For service, the fork of a tracking turntable is locked to its pedestal by a spring plunger. This part holds the plunger on the fork.

Datum: the azimuth axis, and the pin's height as zero.
1. The plunger has an M20 x 1.5 thread, 33 mm long, and a 12 mm pin. It points at the axis and enters a hole in a pedestal of 240 mm radius. A 10 mm jam nut goes on the outside.
2. The fork's flat steel wall has its outer face 243 mm from the axis. Its lower edge is 48 mm above the pin.
3. The part turns with the fork. More than 50 mm below the pin, a cover stands out to 248 mm radius.
4. Worst load: the motor's peak of 450 N m against the locked pin, which is 1.9 kN sideways at 240 mm.
5. Outdoors, painted with the fork. 12 a year.

The job is to bring a thread 48 mm below the edge of a steel wall and hold it against 1.9 kN. A flat plate of S235, 20 mm thick, is welded to the wall's outer face and needs no bend or gusset.

The plate is 60 mm wide and reaches 110 mm above the pin, so 62 mm of it lies on the wall for welding. At the wall's edge the side load bends it with 1,900 x 48 = 91 N m. The section of 20 x 60 mm has a modulus of 12,000 mm³, so the bending stress is under 8 MPa.

Thickness comes from the thread: 20 mm gives over 13 turns and leaves room for the jam nut on a 33 mm body. The inner face clears the pedestal by 3 mm.

The lower end is rounded to 30 mm about the pin, which keeps it 20 mm above the cover. The plate is cut by laser, then drilled and tapped.

CAD program (CadQuery, mm):

```python
"""Plunger bracket.

z is the azimuth axis, with its zero at the floor: the pin's height, zero in the brief, is 480 here.
"""

import cadquery as cq

AZ_LOCK_Z = 480
PLUNGER_M = 20
FORK_Y = 243
BRACKET_W, BRACKET_T, BRACKET_TOP = 60, 20, 590

bracket = (
    cq.Workplane("XZ", origin=(0, FORK_Y, 0))
    .moveTo(-BRACKET_W / 2, BRACKET_TOP)
    .lineTo(-BRACKET_W / 2, AZ_LOCK_Z)
    .threePointArc((0, AZ_LOCK_Z - BRACKET_W / 2), (BRACKET_W / 2, AZ_LOCK_Z))
    .lineTo(BRACKET_W / 2, BRACKET_TOP)
    .close()
    .moveTo(0, AZ_LOCK_Z)
    .circle(PLUNGER_M / 2)  # M20 x 1.5
    .extrude(-BRACKET_T)
)

result = bracket
```
